A laboratory rack weighing 44.5 N when full slides on two of these, in stainless grooves 17 mm wide and 2 mm deep, and must move with 20 N or less. Each sits under a 1 mm steel sole whose underside is held 4 mm above the groove floor and which has three 3.3 mm holes on the groove's centre line at 110 mm pitch; at home, the groove's closed end lies 125 mm from the middle hole and may stop a push of 100 N. The part meets splashes of solvent and washing with soap and 70% ethanol at 15 to 40 °C, it may be fitted either way round, so both ends should be alike, and the yearly need is 1,200.

Steel on steel, at a friction of about 0.5, would take 22 N. Acetal at about 0.2 takes 9 N for the rack, so the runner is acetal, laser cut from 4 mm sheet to fill the height under the sole.

It is 16 mm wide, with 0.5 mm of play a side in the groove, and 250 mm long, so that its end meets the stop. Full-radius ends lead it in.

Three countersunk blind rivets hold it. The countersinks open to 7 mm, so 6 mm heads sit 0.5 mm clear of the sliding face and cannot scratch the groove. The holes are drilled and countersunk in a jig after cutting. At a countersunk hole about 47 mm² of section remains, so the 100 N push gives about 2 MPa.

CAD program (OpenSCAD, mm):

```openscad
// Runner. Its sliding face lies on z = 0, with the rivets' heads sunk clear of it.

$fn = 96;

PLATE_Z = 2.5;  // height of the lower edges of the rack's end plates above the groove floor
RAIL_INSET = 1.5;
SOLE_Z = PLATE_Z + RAIL_INSET;
RUNNER_L = 250;
RUNNER_W = 16;
RUNNER_T = SOLE_Z;
RIVETS = 3;
RIVET_PITCH = 110;
RIVET_HOLE = 3.3;
RIVET_SUNK = 0.5;
RIVET_HEAD = 6;
SINK_D = RIVET_HEAD + 2 * RIVET_SUNK;
eps = 0.01;

module slot(length, width) {
    hull()
        for (side = [-1, 1])
            translate([side * (length - width) / 2, 0])
                circle(d = width);
}

// 90 degree countersink, opening on z = 0
module rivet_hole() {
    sink = (SINK_D - RIVET_HOLE) / 2;
    translate([0, 0, -eps]) {
        cylinder(h = RUNNER_T + 2 * eps, d = RIVET_HOLE);
        cylinder(h = sink + eps, r1 = SINK_D / 2 + eps, r2 = RIVET_HOLE / 2);
    }
}

difference() {
    linear_extrude(RUNNER_T)
        slot(RUNNER_L, RUNNER_W);
    for (i = [0 : RIVETS - 1])
        translate([(i - (RIVETS - 1) / 2) * RIVET_PITCH, 0, 0])
            rivet_hole();
}
```
